This lid closes the dry box of a robotic mower that is hosed down. 60,000 a year. Datum: ground under the rear axle; y rearward, z up, mm.
- Tub: rim at z 165 round (±92,-402), (±102,-330), (±148,-235), (±150,62), (±100,176), with a sponge cord; Ø5.2 hole at (160,-122), matching slot at x -160; 4.2 screws at (±45,-412), (±109,-352), (±159,-190), (±160,-55), (±159.5,48), (±130,134), (±77,187).
- Inside: height drive up to z 216 at y -95; main board's upper edge at z 172, y 140, to be steadied.
- Console: seat at z 211.5 over y 0, falling 6° rearward; screws (±46,-26), (±52,101); cable; spring, 6.4 inside, at (0,126).
- Shell fingers Ø14.6 at (0,-312), (88,136), tips z 188: stop them after 10 along, 6 across; 90 N.
- Sensor board within 20 under the front finger; holes (±40,-300), (±40,-324).
- Charging socket Ø16 at (0,-368).

The lid is injection moulded in PP-GF30, which takes up hardly any water and is stiff enough to press a soft cord between screws. Walls are 3.2 mm, with ribs under the roof.

Most of the roof lies at z 185, just under the finger tips. Only a central hump rises to 222. Its inside clears the height drive by 2.8, and its rear slopes 6° as the console's seat. Two moulded pins, 5 × 8, find the tub's hole and slot.

Each finger moves inside a fence 11 high. A buttress backs the fence at both ends, where the 90 N arrives, and a slot in its side lets rain out. The sensor board hangs on four bosses 18 below the finger's tip and senses its magnet through the closed roof. Forks reach down over the main board's upper edge. A short stub centres the console's spring, and a 60 × 36 opening passes the cable.

CAD program (build123d, mm):

```python
"""Upper chassis."""

import math
from build123d import *

DRAFT = 1.0         # degrees, on moulded walls
SLIGHT = 0.5        # in bores
SMALL_PILOT = 2.3   # for 2.9 screws


def lean(height, angle=DRAFT):
    return abs(height) * math.tan(math.radians(angle))


def both(half):
    """A whole outline from the corners of its +x half."""
    return [*half, *[(-p[0], *p[1:]) for p in reversed(half) if p[0]]]


def pairs(places):
    """Each place and its twin across the middle."""
    return [(side * p[0], *p[1:]) for p in places for side in ((1, -1) if p[0] else (1,))]


def oblong(w, h, r=0, x=0, y=0):
    return [(x + i * w / 2, y + j * h / 2, r) for i, j in ((1, -1), (1, 1), (-1, 1), (-1, -1))]


def outline(corners, grow=0.0):
    """A sketch through corners (x, y) or (x, y, radius), grown all round by grow."""
    spots = [Vector(c[0], c[1]) for c in corners]
    ways = [(b - a) for a, b in zip(spots, spots[1:] + spots[:1])]
    sense = math.copysign(1, sum(p.cross(w).Z for p, w in zip(spots, ways)))
    bends = []
    for k, p in enumerate(spots):
        u, v = ways[k - 1].normalized(), ways[k].normalized()
        turn = math.atan2(u.cross(v).Z, u.dot(v))
        if abs(turn) < 1e-4:
            continue
        p += Vector(u.Y + v.Y, -u.X - v.X) * (sense * grow / (1 + u.dot(v)))
        slant, r = abs(math.tan(turn / 2)), corners[k][2] if len(corners[k]) > 2 else 0
        if r:
            r = max(min(r, 0.47 * min(ways[k - 1].length, ways[k].length) / slant) + grow * sense * math.copysign(1, turn), 0.3)
        bends.append((p - u * r * slant, p + (v - u).normalized() * r * (1 / math.cos(turn / 2) - 1), p + v * r * slant) if r else (p,))
    edges = []
    for bend, following in zip(bends, bends[1:] + bends[:1]):
        edges += [Edge.make_three_point_arc(*bend)] if len(bend) > 1 else []
        edges.append(Edge.make_line(bend[-1], following[0]))
    return Face(Wire(edges))


def stacked(*levels, on=Plane.XY):
    """A ruled loft through levels (corners, height, grow)."""
    return Solid.make_loft([on * Pos(Z=z) * outline(corners, grow).outer_wire() for corners, z, grow in levels], ruled=True)


def block(corners, z0, z1, grow=0.0, draft=DRAFT, on=Plane.XY):
    """An outline drawn out from z0 to z1, narrowing by its draft."""
    if not draft:
        return Solid.extrude(on * Pos(Z=z0) * outline(corners, grow), on.z_dir * (z1 - z0))
    return stacked((corners, z0, grow), (corners, z1, grow - lean(z1 - z0, draft)), on=on)


def peg(d, z0, z1, draft=DRAFT, at=(0, 0), on=Plane.XY):
    """A round boss or hole of diameter d at z0, narrowing toward z1."""
    seat = Plane(on.from_local_coords((*at[:2], z0)), on.x_dir, on.z_dir * math.copysign(1, z1 - z0))
    return Solid.make_cone(d / 2, d / 2 - lean(z1 - z0, draft), abs(z1 - z0), seat) if draft else Solid.make_cylinder(d / 2, abs(z1 - z0), seat)


def rib(a, b, thick, z0, z1, draft=0.6, on=Plane.XY):
    """A rib from a to b, thick at its root z0."""
    side = Vector(b[1] - a[1], a[0] - b[0]).normalized() * thick / 2
    return block([(p[0] + s * side.X, p[1] + s * side.Y) for p, s in ((a, 1), (b, 1), (b, -1), (a, -1))], z0, z1, 0, draft, on)


def section(corners):
    """Half a section (radius, height) of a round piece, to revolve about z."""
    return Plane.XZ * outline(corners)


SIDE = Plane.YZ     # sketches in (y, z), drawn out along x
FRONT = Plane.XZ    # sketches in (x, z), drawn out along -y


def gusset(profile, thick, z0, z1, draft=0.6):
    """A rib along x with a profile (x, z), thick at its root z0."""
    ends = [(pick(p[0] for p in profile) + past, 0) for pick, past in ((min, -1), (max, 1))]
    return rib(*ends, thick, z0, z1, draft) & block(profile, -2 * thick, 2 * thick, 0, 0, FRONT)


FLOAT, SIDE_FLOAT = 10, 6
FINGERS = [(0, -312), (88, 136)]
FINGER = 14.6
FENCE_TOP = 196
CASE = 3.2          # its wall
TUB = both([(92, -402, 25), (102, -330, 60), (148, -235, 60), (150, 62, 40), (100, 176, 25)])
TUB_DRAFT = 2
SPLIT = 165         # the halves meet here
FLANGE = 5.5
RIM_LUGS = pairs([(45, -412), (109, -352), (159, -190), (160, -55), (159.5, 48), (130, 134)])
HANDLE_SCREWS = pairs([(77, 187)])
CASE_SCREWS, CASE_CLEAR = RIM_LUGS + HANDLE_SCREWS, 5.4
DOWELS, DOWEL = pairs([(160, -122)]), (5, 8)     # the lid's pins, at half its length: the left one in a hole, the right one in a slot
INLET_AT = (0, -368)
INLET_D = 16
BOARD = 1.6
MAIN_BOARD, MAIN_Y, MAIN_Z = (176, 88), 140, 84
LID_TOP = 185
HUMP = both([(68, -262, 25), (84, -60, 100), (70, 166, 12)])
HUMP_TOP = 222
CONSOLE = Plane((0, 0, 235), (1, 0, 0), (0, lean(1, 6), 1))     # the console's deck
CONSOLE_DEEP = 23.4     # to the roof of the chassis
CONSOLE_SCREWS = pairs([(46, -24), (52, 104)])
SENSOR_Z = 168
SENSOR_Y = FINGERS[0][1]
SENSOR_SCREWS = pairs([(40, SENSOR_Y + 12), (40, SENSOR_Y - 12)])


def toward_tub(x, y, reach):
    """The place reach inward from a lug on the rim."""
    way = Vector(0, -y) if abs(x) < 80 else Vector(-x, -y * 0.42 * (y > 100)) if y > -300 else Vector(-x, 15)
    return tuple(Vector(x, y) + way.normalized() * reach)[:2]


def on_console(x, y, z=0.0):
    return CONSOLE.from_local_coords((x, y, z))


def lid(depth):
    """The upper chassis as a solid, or the room depth inside it."""
    seat = [(p.Y, p.Z, 4) for p in (on_console(0, -52, -CONSOLE_DEEP), on_console(0, 200, -CONSOLE_DEEP))]
    with BuildPart() as piece:
        add(block(HUMP, LID_TOP - 10, HUMP_TOP + 5, -depth, 4))
        add(block([(-285, 170), (-215, HUMP_TOP, 30), (-64, HUMP_TOP, 8), *seat, (200, 160), (-285, 160)], -100, 100, -depth, 0, SIDE), mode=Mode.INTERSECT)
        add(block(TUB, SPLIT, LID_TOP - depth, -depth, TUB_DRAFT))
    return piece.part


def fence(x, y):
    """Ends the float of a finger of the shell; a buttress backs each end, and a slot in its side drains it."""
    room, end = oblong(FINGER + 2 * SIDE_FLOAT, FINGER + 2 * FLOAT, FINGER / 2, x, y), FINGER / 2 + FLOAT + 2
    buttresses = [Pos(x, y) * Rot(Z=a) * gusset([(end, LID_TOP), (end + 9, LID_TOP), (end + 9, LID_TOP + 1), (end, FENCE_TOP - 1)], 2.4, LID_TOP, FENCE_TOP) for a in (90, -90)]
    drain = block(oblong(8, 3, 0, x + FINGER / 2 + SIDE_FLOAT + 1.5, y), LID_TOP, FENCE_TOP, 0, -DRAFT)
    return block(room, LID_TOP, FENCE_TOP, 3.3, 0.6) + buttresses - [block(room, LID_TOP, FENCE_TOP, 0.2, -0.6), drain]


STOP_MAGNET_AT = (0, 129, -10.5)
STOP_SPRING = (0.6, 7.6, CONSOLE_DEEP + STOP_MAGNET_AT[2])     # wire, outside, fitted length

inner, (d, long) = LID_TOP - CASE, DOWEL
with BuildPart() as chassis:
    add([lid(0), block(TUB, SPLIT, SPLIT + CASE, FLANGE)])
    add([peg(11, SPLIT, SPLIT + CASE, DRAFT, p) + rib(p, toward_tub(*p, 9), 10.6, SPLIT, SPLIT + CASE, DRAFT) for p in CASE_SCREWS + DOWELS])
    add(lid(CASE), mode=Mode.SUBTRACT)
    add([peg(CASE_CLEAR, SPLIT, SPLIT + CASE, 0, p) for p in CASE_SCREWS] + [peg(INLET_D + 0.2, inner, LID_TOP, 0, INLET_AT)], mode=Mode.SUBTRACT)
    add([Pos(*p, SPLIT) * Solid.revolve(section([(0, 0), (d / 2, 0), (d / 2 - 0.06, 2 - long), (1.2, -long), (0, -long)]), 360, Axis.Z) for p in DOWELS])
    add([fence(*p) for p in FINGERS])
    add(peg(STOP_SPRING[1] - 2 * STOP_SPRING[0] - 0.3, -CONSOLE_DEEP - 0.5, 3 - CONSOLE_DEEP, 10, STOP_MAGNET_AT, CONSOLE))      # the console's spring stands round this
    add([peg(6.4, inner, SENSOR_Z + BOARD, DRAFT, p) - peg(SMALL_PILOT, SENSOR_Z + BOARD, SENSOR_Z + 11, SLIGHT, p) for p in SENSOR_SCREWS])
    add([rib((s * 92, -280), (s * 92, 120), 2.2, inner + 1, inner - 9) for s in (1, -1)])
    add([rib((s * 92, v), (s * 146, v), 2.2, inner + 1, inner - 9) for s in (1, -1) for v in (-190, -100, 0)])
    top = MAIN_Z + MAIN_BOARD[1]
    forks = [(82, inner + 1), (-82, inner + 1), (12, LID_TOP + 10)]      # on the main board's upper edge: x, root
    slot = [(MAIN_Y + y, top + z) for y, z in both([(0.85, 0.5), (0.9, -2), (2.6, -5)])]
    add([rib((x, MAIN_Y - 6), (x, MAIN_Y + 6), 2.4, root, top - 5) for x, root in forks])
    add([block(slot, x - 3, x + 3, 0, 0, SIDE) for x, _ in forks], mode=Mode.SUBTRACT)
    add([peg(5.2, 185, 225, 0, tuple(on_console(u, v, -CONSOLE_DEEP - CASE / 2))) for u, v in CONSOLE_SCREWS], mode=Mode.SUBTRACT)
    add(block(oblong(60, 36, 6, 0, 62), 225, 190), mode=Mode.SUBTRACT)     # for the console's cable

result = chassis.part
```
